A motor's rear bearing must slide lengthwise as the shaft warms, but its aluminium housing is too soft to slide on. This part goes between them.

1. Bearing: 47 mm outside, 14 mm wide, with a wave washer behind it, 46.4 mm across and 2 mm high as fitted. The washer presses with 130 N.
2. Housing: bore 52 mm JS7 (±0.015 mm), 16 mm deep, in a hub 59 mm outside. The hub's inner end is a stiff floor.
3. Radial load on the bearing: 377 N, from the gear that the shaft's front end drives. It does not turn with the shaft.
4. It must stay tight in the housing from 20 to 100 °C, and the bearing must stay free to slide at 20 °C.
5. 6,000 a year, one to a motor.

Steel C45 resists the fretting that would wear aluminium. Tube stock lets bore and outside be turned in one chucking, so they run true to each other.

The outside is 52.09 mm, a 0.09 mm press. Warming to 100 °C opens the aluminium by about 0.05 mm more than the steel, so about half the grip remains. The outside is held to js7, ±0.015 mm like the housing's bore, so the press is 0.06 to 0.12 mm, and the loosest pair still keeps 0.01 mm at 100 °C.

Pressing in closes the bore. The steel wall is 2.5 mm and the hub's 3.5 mm, so by wall times modulus the liner takes 71 x 3.5/(71 x 3.5 + 210 x 2.5), about a third, or 0.03 mm. I bore it to 47.045 mm, which leaves the bearing 0.015 mm of play. The bore is held to H7, 0 to +0.025 mm. The tightest press closes it by 0.039 mm, which still leaves a full-size bearing 0.006 mm.

The last 5 mm is reduced to 51.9 mm. It guides the liner in, then stays clear of the stiff floor, which would otherwise squeeze that end harder and pinch the bore. The length is 16 mm, for bearing and washer. Chamfers of 0.5 mm lead in both parts.

CAD program (build123d, mm):

```python
"""Bearing liner."""

import math
from build123d import *

LEAD = 0.5                  # lead-in chamfer
HOT_FIT = 0.09              # the steel liner in aluminium, which loses 0.05 at 100 C
LINER_PLAY = 0.045          # pressing the liner in closes its bore by 0.03
BUSH_D = 52
REAR_BEARING = (20, 47, 14)
REAR_WAVE = (41, 46.4, 0.7, 2)      # bore, outside, thickness, fitted height; 130 N
BUSH_PILOT_D, BUSH_PILOT_L = 51.9, 5        # the liner runs clear of the hub's stiff floor, which would close its bore on the bearing
BUSH_L = REAR_BEARING[2] + REAR_WAVE[3]


def tan(degrees):
    return math.tan(math.radians(degrees))


def rounded_path(corners, closed=False):
    """Lines through (point, radius), with an arc of that radius in each corner."""
    points, pieces = [c[0] for c in corners], []
    for k, (point, radius) in enumerate(corners):
        if radius:
            come, go = (point - points[k - 1]).normalized(), (points[(k + 1) % len(points)] - point).normalized()
            back = radius * tan(come.get_angle(go) / 2)
            pieces.append((point - come * back, point + go * back, come))
        else:
            pieces.append((point, point, None))
    with BuildLine() as path:
        for k, (start, end, heading) in enumerate(pieces):
            if (k or closed) and (start - pieces[k - 1][1]).length > 1e-6:
                Line(pieces[k - 1][1], start)
            if heading is not None:
                TangentArc(start, end, tangent=heading)
    return path.wire()


def outline(*corners, plane=Plane.XY):
    """A closed outline through (x, y) or (x, y, corner radius)."""
    face = Face(rounded_path([(Vector(x, y), sum(radius)) for x, y, *radius in corners], closed=True))
    return plane * Sketch([face if face.normal_at().Z > 0 else -face])


def half_section(*corners):
    """Half of a turned shape: (radius, z) or (radius, z, corner radius)."""
    return outline(*corners, plane=Plane.XZ)


def bush_corners():
    """Outside, then inside, each from the mouth to the end that goes in first."""
    out, pilot, bore, step = (BUSH_D + HOT_FIT) / 2, BUSH_PILOT_D / 2, (REAR_BEARING[1] + LINER_PLAY) / 2, BUSH_L - BUSH_PILOT_L
    return [(out, 0), (out, step - 1), (pilot, step), (pilot, BUSH_L - LEAD), (pilot - LEAD, BUSH_L)], [(bore + LEAD, 0), (bore, LEAD), (bore, BUSH_L)]


outside, inside = bush_corners()
with BuildPart() as bush:
    revolve(half_section(*outside, *inside[::-1]), Axis.Z)

result = bush.part
```
